In a DNA analyser, 96 stainless steel tubes carry glass capillaries and must all be held at one potential of −20 kV, with 2 mA in total. The part to design connects them to each other and to a single sprung contact pin. The tubes are 0.7 mm in outside diameter and stand in a grid of 8 × 12 at 9 mm pitch, whose centre is the datum. A plastic holder takes the part in a flat-floored pocket of 73 × 109 mm with 4 mm corners; a side arm of the pocket, 10 mm wide and centred 12 mm along the longer side, runs out to 88 mm. The 3 mm pin presses from below at 80 mm out and 12 along. The air is warm and damp. Each analyser has one; 300 are built yearly.

What matters is 96 lasting joints, since the current is tiny. Soldering the tubes into a common plate makes them all at once. I take phosphor bronze, 2 mm thick: it solders readily, resists damp and gives the sprung pin a good contact face.

The body is 72 × 108 mm, which leaves 0.5 mm a side in the pocket. A tab 8 mm wide runs out to 87 mm, so the pin lands 7 mm from its end and with 2.5 mm of metal at either side. Its end is rounded to 3.5 mm and the body's corners to 4 mm, as sharp points raise the field at 20 kV.

The outline is cut from sheet. The holes are drilled in a jig, which keeps their pitch. At 0.8 mm they leave 0.05 mm round each tube for solder to creep in. Soft solder wets stainless steel only with an acid flux, and what is left of that would eat at the joints in damp air. So the tubes are soldered in and the whole is washed and dried before it meets the plastic holder and the capillaries. With 0.1 mm of play in 2 mm of plate a tube could lean by 1 in 20, and the 96 would not enter the holder together, so a second jig holds them upright until the solder has set.

CAD program (CadQuery, mm):

```python
"""Electrode plate. Its underside lies on the pocket's floor, which is at z = 24 here."""

import cadquery as cq

T = 2
WELL_PITCH = 9
HEADER_ROOM = (73, 109)
ELECTRODE_Z = 24
TAB_W = 8
TUBE_D = 0.7
CONTACT_AT = (80, 12)

tab_length = CONTACT_AT[0] + 7

tab = (
    cq.Workplane("XY", origin=(tab_length / 2, CONTACT_AT[1], ELECTRODE_Z))
    .box(tab_length, TAB_W, T, centered=(True, True, False))
    .edges("|Z")
    .fillet(3.5)
)

result = (
    cq.Workplane("XY", origin=(0, 0, ELECTRODE_Z))
    .box(HEADER_ROOM[0] - 1, HEADER_ROOM[1] - 1, T, centered=(True, True, False))
    .edges("|Z")
    .fillet(4)
    .union(tab)
    .faces(">Z")
    .workplane(origin=(0, 0, 0))
    .rarray(WELL_PITCH, WELL_PITCH, 8, 12)
    .hole(TUBE_D + 0.1)
)
```
